Up the middle of a robot's slewing axis, six leads (11, 9, 9, 9, 6 and 6 mm) and an 18 mm welding cable need a fixed way that keeps them off the turning gears and the grease. Measured up from the floor of its seat in the base, which is 60 H7 and 4 mm deep, the reducer's fixed face closes the seat at 4 mm and carries a 2 mm O-ring of 52 mm bore in a groove 1.5 mm deep; above that the way passes a 47 mm bore and a gear's 48 mm bore, and a 45 × 58 × 7 mm oil seal runs round it at 123 to 130 mm, at 43 rpm. The turret's top lies at 135 mm, with 8 mm of free room above it; 400 are needed a year.

The oil seal fixes the outside at 45 mm. A bore of 40 mm leaves a 2.5 mm wall, and the cables fill 760/1,600, or 48%, of it, so that they can still twist.

C45 is turned from thick-walled tube, which saves boring out a solid bar, and the outside is ground for the seal's lip.

The flange is 0.08 mm over its 60 mm seat and is pressed in, so the tube needs no screws. It is 3.9 mm thick, 0.1 mm under the seat's depth: the reducer then bears on the base and not on the flange, while the O-ring is still squeezed by 0.4 mm.

At 140 mm long the tube ends 5 mm above the turret's top, so that its mouth stands clear of the seal. The ends are chamfered by 0.6 mm where cables rub. For the oil seal, which comes down over the mouth with the turret, that is too little: it takes 1.2 mm off the diameter, where a lip on a 45 mm shaft needs about 3.5 mm, or it may be cut or turned over. A taper of that size would leave only 2.5 − 1.75 − 0.6 = 0.15 mm of rim, so the tube keeps its shape and the seal is fitted over a cone: a smooth, greased acetal cap on the mouth, which widens from 40 mm at its tip to 46 mm over a length of 10 mm. Its skirt, 0.5 mm thick and 3 mm long, slips over the tube's outside and bridges the chamfer, into which the lip would otherwise drop. The cap passes the 47 mm bore with 0.5 mm to spare all round. The turret is lowered over it, and it is then lifted off from above, as its skirt ends 2 mm over the turret's top. It is a tool that is used again for each robot, and whenever a turret has been taken off.

The part in build123d (millimetres):

```python
"""Cable tube."""

import math
from typing import NamedTuple
from build123d import *

PITCH = {3: 0.5, 4: 0.7, 5: 0.8, 6: 1, 8: 1.25, 10: 1.5, 12: 1.75, 16: 2, 32: 1.5}
CORE = {3: 2.5, 4: 3.3, 5: 4.2, 6: 5, 8: 6.8, 10: 8.5, 12: 10.2, 16: 14, 32: 30.5}  # tap drills
SIDES = {"+X": Plane.YZ, "-X": Plane((0, 0, 0), (0, 1, 0), (-1, 0, 0)), "+Y": Plane((0, 0, 0), (1, 0, 0), (0, 1, 0)),
         "-Y": Plane.XZ, "+Z": Plane.XY, "-Z": Plane((0, 0, 0), (1, 0, 0), (0, 0, -1))}


def sign(side):
    return 1 if side[0] == "+" else -1


def spot(side, level, at=(0, 0)):
    """The point at that level along the side's axis; at gives its other two coordinates, in the order x, y, z."""
    point = list(at)
    point.insert("XYZ".index(side[1]), level)
    return Vector(*point)


def seat(side, level, at=(0, 0), turn=0):
    """A frame on that spot whose z looks out of the side."""
    return Pos(spot(side, level, at)) * SIDES[side].location * Rot(0, 0, turn)


def outline(points, r=0):
    """A face through (u, v) or (u, v, corner radius)."""
    face = Face(Wire.make_polygon([p[:2] for p in points]))
    for p in points:
        if radius := p[2] if len(p) > 2 else r:
            face = face.fillet_2d(radius, [min(face.vertices(), key=lambda v: math.dist((v.X, v.Y), p[:2]))])
    return face if face.normal_at().Z > 0 else -face


def rod(side, start, end, d, at=(0, 0), d_end=None):
    """A cylinder or cone along the side's axis, from one level to another."""
    plane = Plane(seat(("+" if end > start else "-") + side[1], start, at))
    return Solid.make_cone(d / 2, d_end / 2, abs(end - start), plane) if d_end else Solid.make_cylinder(d / 2, abs(end - start), plane)


class Holes(NamedTuple):
    """Holes that start at top. kind: drill, ream or tap (depth is the thread's). sink: a counterbore's diameter, and the level where it starts."""
    name: str
    side: str
    top: float
    points: list
    d: float
    depth: float
    kind: str = "drill"
    sink: tuple = ()

    @property
    def drilled(self):
        return self.depth + (2.5 * PITCH[self.d] if self.kind == "tap" else 0)

    @property
    def threads(self):
        ends = lambda p: {"from": list(spot(self.side, self.top, p)), "to": list(spot(self.side, self.top - sign(self.side) * self.depth, p))}
        return [{"male": False, "d": self.d, "pitch": PITCH[self.d], **ends(p)} for p in self.points]

    def solids(self):
        down = lambda depth: self.top - sign(self.side) * depth
        steps = [(self.top, down(self.depth), self.d)]
        steps += [(down(self.depth), down(self.drilled), CORE[self.d])] if self.kind == "tap" else []
        steps += [(self.sink[1], self.top, self.sink[0])] if self.sink else []
        return [rod(self.side, a, b, d, p) for p in self.points for a, b, d in steps]

    def seats(self, rise=0):
        """Where the screws' heads bear, so far above the holes' mouths."""
        return [seat(self.side, self.top + sign(self.side) * rise, p) for p in self.points]


def cut(*features):
    """Takes the features out of the part that is being built."""
    for feature in features:
        if not isinstance(feature, Holes):
            add(feature.solids(), mode=Mode.SUBTRACT)
    if holes := [s for f in features if isinstance(f, Holes) for s in f.solids()]:
        add(holes, mode=Mode.SUBTRACT)


class Turned(NamedTuple):
    """A round piece along z from start. outside and inside: (diameter, up to this z), step by step. Edges are chamfered by edge."""
    start: float
    outside: list
    inside: list = ()
    edge: float = 0.3

    @property
    def end(self):
        return self.outside[-1][1]

    def side(self, steps):
        return [(d / 2, z) for (d, high), low in zip(steps, [self.start, *(z for _, z in steps)]) for z in (low, high)]

    @property
    def profile(self):
        """(radius, z) once round the section."""
        sharp, points = self.side(self.outside) + self.side(self.inside or [(0, self.end)])[::-1], []
        for a, b, c in zip(sharp[-1:] + sharp[:-1], sharp, sharp[1:] + sharp[:1]):
            convex = (b[0] - a[0]) * (c[1] - b[1]) > (b[1] - a[1]) * (c[0] - b[0])
            size = min(self.edge, math.dist(a, b) / 4, math.dist(b, c) / 4) if convex and b[0] else 0
            points += [tuple(round(v + (w - v) * size / math.dist(b, p), 3) for v, w in zip(b, p)) for p in (a, c)] if size else [b]
        return points


def section(profile):
    """A sketch to revolve about z, from a Turned or from (radius, z) points."""
    return outline(profile.profile if isinstance(profile, Turned) else profile).moved(Plane.XZ.location)


TUBE_D, TUBE_BORE, TUBE_FLANGE_D, TUBE_FLANGE_T = 45, 40, 60, 4
TUBE_L, PRESS = 140, 0.08  # the flange is pressed into its seat, and the reducer shuts it in
CABLE_TUBE = Turned(0, [(TUBE_FLANGE_D + PRESS, TUBE_FLANGE_T - 0.1), (TUBE_D, TUBE_L)], [(TUBE_BORE, TUBE_L)], 0.6)  # the turret's oil seal is fitted over a cone that caps the mouth


def round_piece(shape, *features):
    with BuildPart() as piece:
        revolve(section(shape), Axis.Z)
        cut(*features)
    return piece.part


result = round_piece(CABLE_TUBE)
```
